The operator's two buttons sit in a low box at the front of a test machine. This part is the box's cover. Datum: the underside of the box's floor, y from the machine's face towards the operator.

- Floor pan: 505.2 mm wide, 162 mm deep. Its side flanges have M4 threads at height 12, y = 31 and 131. Its rear flange stands at the machine's face and reaches height 55.6.
- A fixed pane overhangs the rearmost 10 mm; its lower edge is at height 59. The cover must come off with the pane in place.
- Start button for a 16 mm hole; emergency stop for a 22 mm hole, 47 mm deep below the panel, with a 40 mm head.
- A person may lean on it with 250 N.
- Indoor use, often touched.
- Ten a year.

The cover has a top and three sides and is open towards the machine. It is drawn forwards from under the pane and then lifted. At 58 mm high it clears the pane by 1 mm and leaves 9 mm under the stop button for its leads.

It is 510 x 165 mm, in 1.9 mm DC01 sheet, cut by laser, bent and powder coated. Inside it leaves 0.5 mm a side over the floor pan for the bends' scatter and the coat. The sides meet at the corners with a 0.25 mm gap, so no weld is needed.

The buttons stand 175 mm apart, 48 mm from the front edge. The 58 mm front flange stiffens that edge: 250 N at its middle gives 32 N m, and the flange alone carries it at 30 MPa. The open rear edge has no flange of its own; under load it sinks 0.5 mm onto the pan's rear flange. Leaning there is still to be tested.

The model, in build123d:

```python
"""Console hood. Lies on its top; +y is the operator's side.
The origin is the middle of the top's outer face, 58 above the underside of the box's floor and 82.5 from the machine's face."""

from build123d import *

RIGHT, BACK, UP = Vector(1, 0, 0), Vector(0, 1, 0), Vector(0, 0, 1)
BELOW = (Align.CENTER, Align.CENTER, Align.MAX)


def pair(half, mid=0):
    return mid - half, mid + half


SHEET = 1.9
SHEET_PLAY = 0.5  # a side where a bent piece nests, for the brake's scatter and the coat
CLEAR = {3: 3.4, 4: 4.5, 5: 5.5, 6: 6.6, 8: 9}  # ISO 273, medium
PORCH = 240  # CONSOLE_Y, BASE_Y, START_AT and STOP_AT are in the machine's axes: its face lies at y = -PORCH, and +y runs away from the operator
CONSOLE, CONSOLE_HEIGHT = (510, 165), 58
CONSOLE_Y = -PORCH - CONSOLE[1] / 2
BASE = (CONSOLE[0] - 2 * (SHEET + SHEET_PLAY), CONSOLE[1] - 3)
BASE_Y = -PORCH - BASE[1] / 2
HOOD_SCREWS, HOOD_SCREW_Z = pair(50), 12
START_AT = (-180, -357)
STOP_AT = (-5, -357)


def at(point, up=UP, x=None):
    """A place whose z points along up."""
    return Location(Plane(origin=point, z_dir=up, x_dir=x or (BACK if abs(up.X) > 0.5 else RIGHT)))


def spots(points, up=UP, x=None):
    return [at(p, up, x) for p in points]


def block(x, y, z, radius=0, axis=Axis.Z, mode=Mode.ADD):
    """A box between limits, its edges along axis rounded."""
    with BuildPart(mode=Mode.PRIVATE) as box:
        with Locations((sum(x) / 2, sum(y) / 2, sum(z) / 2)):
            Box(*(abs(b - a) for a, b in (x, y, z)))
        if radius:
            fillet(box.edges().filter_by(axis), radius)
    add(box.part, mode=mode)


def drill(d, depth, points=((0, 0, 0),), up=UP, lead=0):
    """Holes into the face that looks along up, with a lead-in chamfer if given."""
    with Locations(*spots(points, up)):
        Cylinder(d / 2, depth, align=BELOW, mode=Mode.SUBTRACT)
        if lead:
            Cone(d / 2, d / 2 + lead, lead, align=BELOW, mode=Mode.SUBTRACT)


def clear(m, depth, points, up=UP):
    drill(CLEAR[m], depth, points, up)


def folded(length, width, t, flanges, closed=()):
    """A sheet on z = 0 with flanges bent up. flanges: {angle of the side from +x: height}; closed: sides that reach into the corners."""
    half = {0: length / 2, 90: width / 2, 180: length / 2, 270: width / 2}
    flat = {side: reach - 2 * t * (side in flanges) for side, reach in half.items()}
    block((-flat[180], flat[0]), (-flat[270], flat[90]), (0, t))
    for side, height in flanges.items():
        ends = (side + 270) % 360, (side + 90) % 360
        wing = (2 * t if side % 180 else t - 0.25) * (side in closed)
        with BuildPart(mode=Mode.PRIVATE) as flange:
            with BuildSketch(Plane.XZ.offset(flat[ends[0]])):
                with Locations((flat[side], 2 * t)):
                    Circle(2 * t)
                    Circle(t, mode=Mode.SUBTRACT)
                    Rectangle(2 * t, 2 * t, align=(Align.MIN, Align.MAX), mode=Mode.INTERSECT)
            extrude(amount=-flat[ends[0]] - flat[ends[1]])
            near, far = (flat[end] + wing * (end in flanges) for end in ends)
            block((half[side] - t, half[side]), (-near, far), (2 * t, height))
        add(flange.part, rotation=(0, 0, side))


with BuildPart() as hood:
    folded(*CONSOLE, SHEET, dict.fromkeys((0, 90, 180), CONSOLE_HEIGHT), closed=(0, 90, 180))
    drill(16.2, SHEET, [(START_AT[0], CONSOLE_Y - START_AT[1], SHEET)])  # IEC 60947-5-1, D16
    drill(22.3, SHEET, [(STOP_AT[0], CONSOLE_Y - STOP_AT[1], SHEET)])  # IEC 60947-5-1, D22
    clear(4, CONSOLE[0], [(CONSOLE[0] / 2, CONSOLE_Y - BASE_Y - y, CONSOLE_HEIGHT - HOOD_SCREW_Z) for y in HOOD_SCREWS], RIGHT)

result = hood.part
```
